- Last sheet of a rotor pack, at the face where two packs meet in the middle of the motor. That face must be flat.
- The sheet before it has four round pegs, 3.0 mm across and 0.25 high, on a 50 mm circle at 45° and every 90° from the key.
- Shaft 30.03 mm, bonded in. Key 8 wide, its top 18 from the axis.
- Eight magnets sit round the pack on a 34 mm radius, each 38° wide. The first is centred 3.75° from the key. They need placing for gluing.
- It carries the magnets' flux like the rest of the pack, whose sheets are 0.5 mm thick.
- 40,000 a year.

This sheet must take its neighbour's pegs without passing any on. Where an ordinary sheet would have pegs it has four plain holes of 2.98 mm, so the 3.0 mm pegs press in by 0.02 and lock it. They are 0.25 mm high in a 0.5 mm sheet and end below the face, which stays flat.

It carries flux, so it is electrical steel, M400-50A, stamped in the pack's own progressive die with the peg punches driven right through once a pack.

The bore is 30.06 mm, a 0.03 gap for the bonding compound. The keyway is 8.04 wide and reaches 18.3 from the axis, so the key touches only at its sides. Eight ribs on the 68 mm rim, 3.6 wide and 1 high, stand between the magnets with about 0.3 mm a side and set their spacing while the glue cures.

The part in OpenSCAD (millimetres):

```openscad
// Rotor end lamination. Pierced where the others have pegs, so that the pack ends flat.

$fn = 192;

KEY_PLAY = 0.04;  // in the rotor sheets' keyway
SHEET_T = 0.5;
SLOTS = 24;
SLOT_PITCH = 360 / SLOTS;
POLES = 8;
CORE_D = 68;
CORE_SEAT = 30;
CORE_BORE = 30.06;  // the two packs are keyed, bonded, and clamped between two rings shrunk onto the shaft
LOCKS = 4;  // half-sheared pegs, by which the die locks each sheet into the next
LOCK_CIRCLE = 50;
LOCK_PEG = [3, 0.25, 0.02];  // diameter, height, grip
NIB = [3.6, 1];  // ribs that place the magnets: width, height
SKEW = SLOT_PITCH / 4;
ROTOR_KEY = [80, 8, 7];
ROTOR_KEYWAY = 3.3;  // DIN 6885 hub depth

function polar(radius, angle) = [radius * cos(angle), radius * sin(angle)];

LOCK_PEGS = [for (k = [0 : LOCKS - 1]) polar(LOCK_CIRCLE / 2, 45 + 360 / LOCKS * k)];

module rounded_rectangle(size, r) {
    offset(r = r)
        offset(delta = -r)
            square(size, center = true);
}

module rotor_outline() {
    keyway = CORE_SEAT / 2 + ROTOR_KEYWAY;
    difference() {
        union() {
            circle(d = CORE_D);
            for (k = [0 : POLES - 1])
                rotate(SKEW + 180 / POLES + 360 / POLES * k)
                    translate([CORE_D / 2, 0])
                        rounded_rectangle([2 * NIB[1], NIB[0]], 0.4);
        }
        circle(d = CORE_BORE);
        translate([keyway / 2, 0])
            rounded_rectangle([keyway, ROTOR_KEY[1] + KEY_PLAY], 0.4);
    }
}

linear_extrude(SHEET_T)
    difference() {
        rotor_outline();
        for (p = LOCK_PEGS)
            translate(p)
                circle(d = LOCK_PEG[0] - LOCK_PEG[2]);
    }
```
